Each front wheel of a small crater rover needs a centre that joins five legs to its shaft. Take the wheel's axis as datum.

The shaft's end has five rounded lobes, 5.9 mm wide on a 26.9 mm tip circle, with hollows of 3.25 mm radius between them, and 14 mm of it engages. A 30 mm washer keeps the wheel on.

The legs are 15 mm thick and stand 72° apart. Each root is a wedge: its end face lies 47 mm from the axis and is 32 mm wide, and its sides open at 24° to the leg's centre line, straight for 42 mm. The root has a 4.5 mm hole along the centre line and a 3.4 mm hole square through each side, 37 mm from the corner.

The wheel carries 20 N m, or 80 N sideways on one foot 249 mm out. It works in sand among stones. Legs must come off in the field. We need two a year.

Two a year rule out a mould, so the star is cut from 15 mm acetal plate, the same thickness as the legs. Acetal is tough, and sand and damp do not harm it.

Five wedge-shaped gaps take the leg roots, so the sides carry the sideways load and the screws mainly hold the legs in. Behind each root a 4 mm ring has a flat for an M4 nut. Walls 3.5 mm thick run along the leg's sides out to a 104 mm radius and take two M3 screws. Arcs 4 mm wide join these walls in pairs.

Ten 4.5 mm spokes run from the hub to the ring. They stand either side of each leg's line, which leaves a window for the nut.

The lobed hole is milled from a 12 mm starting hole. Even if only the straight flanks bear, 2 mm deep at 9.5 mm radius, 20 N m gives 20,000/(5 × 9.5 × 2 × 14) = 15 MPa, which acetal stands.

The part in CadQuery (millimetres):

```python
"""Star."""

import math
import cadquery as cq


def sin(degrees):
    return math.sin(math.radians(degrees))


def cos(degrees):
    return math.cos(math.radians(degrees))


def toward(start, length, degrees):
    """The point that lies so far from start, in that direction."""
    return (start[0] + length * cos(degrees), start[1] + length * sin(degrees))


SIDES = (-1, 1)  # the two sides of a leg
CLEAR = {3: 3.4, 4: 4.5, 5: 5.5, 6: 6.6}  # clearance holes, ISO 273
LEGS = 5
WHEEL_T = 15
STRIDE = 360 / LEGS
STAR_R, STAR_HUB_R, RING_IN, RING_OUT, STAR_SPOKE, LOOP_WALL, LOOP_BRIDGE = 104, 17, 43, 47, 4.5, 3.5, 4
LOBE_W = 6
LOBE_ROOT_R = 3.2
SPLINE_ACROSS = 27
LEG_ROOT = (RING_OUT, 16)
LEG_SPLAY = 24
RIB_SCREW_AT = 37


def both_sides(half):
    """The corners of one half, and their mirror image across x."""
    return [*half, *[(x, -y) for x, y in reversed(half)]]


def turned(body, degrees):
    return body.rotate((0, 0, 0), (0, 0, 1), degrees)


def cut_around(body, tool):
    """Cut the tool from the body once per leg."""
    for k in range(LEGS):
        body = body.cut(turned(tool, k * STRIDE))
    return body


def wheel_spline():
    """The wheel shaft's end, and the hole that it drives."""
    tip = SPLINE_ACROSS / 2
    lobe = (
        cq.Workplane("XY")
        .moveTo(0, -LOBE_W / 2)
        .lineTo(tip - LOBE_W / 2, -LOBE_W / 2)
        .threePointArc((tip, 0), (tip - LOBE_W / 2, LOBE_W / 2))
        .lineTo(0, LOBE_W / 2)
        .close()
        .extrude(WHEEL_T, both=True)
    )
    spline = lobe
    for k in range(1, LEGS):
        spline = spline.union(turned(lobe, k * STRIDE))
    return (
        spline.edges("|Z")
        .filter(lambda e: math.hypot(e.Center().x, e.Center().y) < LOBE_W)
        .fillet(LOBE_ROOT_R)
    )


def star_plate():
    far = toward(LEG_ROOT, STAR_R, LEG_SPLAY)
    inner = [toward(point, LOOP_WALL, LEG_SPLAY + 90) for point in (toward(LEG_ROOT, -10, LEG_SPLAY), far)]

    plate = cq.Workplane("XY").circle(STAR_R).extrude(WHEEL_T / 2, both=True)
    gap = cq.Workplane("XY").polyline(both_sides([LEG_ROOT, far])).close().extrude(WHEEL_T, both=True)
    star = (
        cut_around(plate, gap)
        .edges("|Z")
        .filter(lambda e: math.hypot(e.Center().x, e.Center().y) > STAR_R - 1)
        .fillet(7)
    )

    loops = cq.Workplane("XY").circle(STAR_R - LOOP_BRIDGE).circle(RING_OUT).extrude(WHEEL_T, both=True)
    wide_gap = cq.Workplane("XY").polyline(both_sides(inner)).close().extrude(2 * WHEEL_T, both=True)
    star = star.cut(cut_around(loops, wide_gap).edges("|Z").fillet(3))

    windows = (
        cq.Workplane("XY")
        .polygon(2 * LEGS, 2 * RING_IN / cos(180 / (2 * LEGS)))
        .circle(STAR_HUB_R)
        .extrude(WHEEL_T, both=True)
    )
    spokes = cq.Workplane("XY").box(2 * STAR_R, STAR_SPOKE, 4 * WHEEL_T)
    windows = cut_around(windows, spokes).edges("|Z").fillet(2)
    star = star.cut(turned(windows, STRIDE / 4))

    ring_screw = (
        cq.Workplane("YZ", origin=(RING_OUT, 0, 0))
        .circle(CLEAR[4] / 2)
        .extrude(-(RING_OUT - RING_IN + 1))
    )
    star = cut_around(star, ring_screw)
    for side in SIDES:
        x, y = toward((LEG_ROOT[0], side * LEG_ROOT[1]), RIB_SCREW_AT, side * LEG_SPLAY)
        wall = cq.Plane(origin=(x, y, 0), xDir=(0, 0, 1), normal=(sin(LEG_SPLAY), -side * cos(LEG_SPLAY), 0))
        rib_screw = cq.Workplane(wall).circle(CLEAR[3] / 2).extrude(-(LOOP_WALL + 1))
        star = cut_around(star, rib_screw)
    return star


def make_star():
    return star_plate().cut(wheel_spline())


result = make_star()
```
